Inside a rotary table's body, a sleeve turns 45° to engage or release the feed worm. This part locks the sleeve at either end of its swing, by hand. Locking must also push the sleeve away from the handwheel, to seat its flange on the body.

Heights are above the sleeve's axis. The ductile iron sleeve has a 60° vee groove all round, from 14 mm down to a 2 mm wide root at 11 mm. The groove's centre is 0.29 mm nearer the handwheel than your part's axis. The body has an M5 thread from 14 mm up to a boss at 21.7 mm. Overhanging work passes at 44 mm.

The grip is a 4 mm pin, 22 mm long, taking 100 N at most. The worm turns the sleeve with 173 N x 3.2 mm = 0.55 N m, and shaft friction about doubles that. Expect coolant and chips; 1,500 a year.

A 60° cone on an M5 screw does both jobs. Because the groove is offset, the cone bears on one flank only and pushes the sleeve away from the handwheel. Its 2 mm flat tip stays 0.5 mm above the groove's root, so the flank takes the force.

With 100 N on the cross pin, the torque is 100 x 11 mm = 1.1 N m, or about 1.1/(0.2 x 0.005) = 1,100 N along the screw. Friction at the cone then holds at least 1,100 x 0.1 x 11.5 mm = 1.3 N m against the 1.1 N m needed. This is to be tested.

The 9 mm head stops 1.5 mm above the boss, so the cone always seats first. Its cross hole is reamed to 3.98 mm to grip the pin.

The 3.8 mm thread relief sees 102 MPa in torsion and 100 x 6.5/5.4 = 120 MPa in bending. The screw is turned from 42CrMo4 and blackened.

The model, in build123d:

```python
"""Lock screw.

The model's z = 0 is the screw's flat tip, 11.5 mm above the sleeve's axis.
The heights in the constants are above the body's base, 31.8 mm below that axis.
"""

from math import cos, radians, sin, tan
from build123d import *

EDGE = 0.5
PITCH = {3: 0.5, 4: 0.7, 5: 0.8, 6: 1, 12: 1, 30: 1.5}  # of the metric threads used
WORM_Z = 35
THROW, SWING = 3.5, 45  # half of the swing lies each side of top centre, so the worm backs out level
THROW_UP = THROW * cos(radians(SWING / 2))
SLEEVE_Z = WORM_Z - THROW_UP
TABLE_D = 110
LOCK_HEAD_D = 9
LOCK_HEAD_Z = 55
LOCK_TOP = 64
LOCK_PIN_Z = 60
LOCK_TIP_D, LOCK_FLANK, LOCK_ROOT_GAP = 2, tan(radians(30)), 0.5  # 60 degree cone in a vee groove
ROOT_D = 22
LOCK_TIP_Z, LOCK_TIP_L = SLEEVE_Z + ROOT_D / 2 + LOCK_ROOT_GAP, (5 - LOCK_TIP_D) / 2 / LOCK_FLANK
PIN_D = 4
PIN_FIT = 0.02
RELIEF_W = 1.5


def polar(r, angle):
    return r * cos(radians(angle)), r * sin(radians(angle))


def radial(r, angle, z):
    """A plane on a round face, looking outward."""
    return Plane((*polar(r, angle), z), z_dir=(*polar(1, angle), 0))


def barrel(d, z0, z1, on=Plane.XY, mode=Mode.ADD):
    """A round step of the piece that is being built."""
    with Locations(on.offset((z0 + z1) / 2)):
        Cylinder(d / 2, z1 - z0, mode=mode)


def bore(d, z0, z1, on=Plane.XY):
    barrel(d, z0, z1, on, Mode.SUBTRACT)


def groove(d, z0, z1, on=Plane.XY):
    """Necks the piece down to d."""
    with BuildSketch(on.offset(z0), mode=Mode.PRIVATE) as ring:
        Circle(TABLE_D)
        Circle(d / 2, mode=Mode.SUBTRACT)
    extrude(ring.sketch, z1 - z0, mode=Mode.SUBTRACT)


def relief(m, shoulder):
    """The undercut between a thread and the shoulder above it."""
    return m - 1.5 * PITCH[m], shoulder - RELIEF_W, shoulder


def rims(*places):
    """The round edges at these (diameter, height) places."""
    return [e for e in edges().filter_by(GeomType.CIRCLE)
            if any(abs(2 * e.radius - d) + abs(e.arc_center.Z - z) < 0.001 for d, z in places)]


head, top = LOCK_HEAD_Z - LOCK_TIP_Z, LOCK_TOP - LOCK_TIP_Z
with BuildPart() as screw:
    Cone(LOCK_TIP_D / 2, 5 / 2, LOCK_TIP_L, align=(Align.CENTER, Align.CENTER, Align.MIN))
    barrel(5, LOCK_TIP_L, head)
    barrel(LOCK_HEAD_D, head, top)
    groove(*relief(5, head))
    chamfer(rims((LOCK_HEAD_D, top)), EDGE)
    bore(PIN_D - PIN_FIT, -LOCK_HEAD_D, LOCK_HEAD_D, radial(0, 0, LOCK_PIN_Z - LOCK_TIP_Z))

result = screw.part
```
